A drill's depth stop is a straight rod held in the clamp of the second handle. The clamp grips it over 18 mm in a hexagonal groove, 6 mm across flats, and its front face lies 85.5 mm behind the tips of the chuck's jaws.

The rod's tip must reach at least 80 mm ahead of those tips and meets the wall with up to 100 N along the rod. It must slide freely when the clamp is slack. Users want to read depth changes in steps of 5 mm. It gets dropped, and is stored in damp sheds. We need 100,000 a year.

Reach decides the length: 85.5 + 80 + 18 = 183.5 mm at least. I take 210, which at full reach puts the tip 98 mm ahead of the jaws with 8 mm left behind the clamp.

The free length is then 184 mm, and 100 N must not buckle it. A 6 mm steel hexagon held at one end buckles at about 1,200 N; in glass-filled nylon the figure is about 31 N. So the rod is C45, sawn from hexagon bar that fits the groove as drawn, and zinc plated against damp.

One corner is milled 0.7 mm down over 100 mm of the length. This land, about 2.4 mm wide, carries ticks 0.3 mm deep every 5 mm. It lies below the hexagon's corners, so the marks don't rub in the groove, and the six flats stay whole enough for the clamp to grip.

CAD program (FreeCAD, mm):

```python
"""Depth rod. Built along x from the tip that meets the wall, at x = 0; the corner toward y is flattened and carries the scale."""

import math
import FreeCAD as App
import Part
from FreeCAD import Vector

ROD_AF = 6
ROD_L = 210
SCALE, SCALE_STEP, SCALE_LAND, TICK = (68, 168), 5, 0.7, 0.3

corner = ROD_AF / math.sqrt(3)
land = corner - SCALE_LAND

# outline of the flattened corner, with a V notch at each tick
outline = [(SCALE[0], ROD_AF), (SCALE[0], land)]
for x in range(SCALE[0] + SCALE_STEP, SCALE[1], SCALE_STEP):
    outline += [(x - TICK, land), (x, land - TICK), (x + TICK, land)]
outline += [(SCALE[1], land), (SCALE[1], ROD_AF)]

points = [Vector(x, y, -ROD_AF) for x, y in outline]
scale = Part.Face(Part.makePolygon(points + points[:1])).extrude(Vector(0, 0, 2 * ROD_AF))

hexagon = [
    Vector(0, corner * math.cos(math.radians(a)), corner * math.sin(math.radians(a)))
    for a in range(0, 360, 60)
]
rod = Part.Face(Part.makePolygon(hexagon + hexagon[:1])).extrude(Vector(ROD_L, 0, 0))
rod = rod.cut(scale)

result = rod
Part.show(result)
```
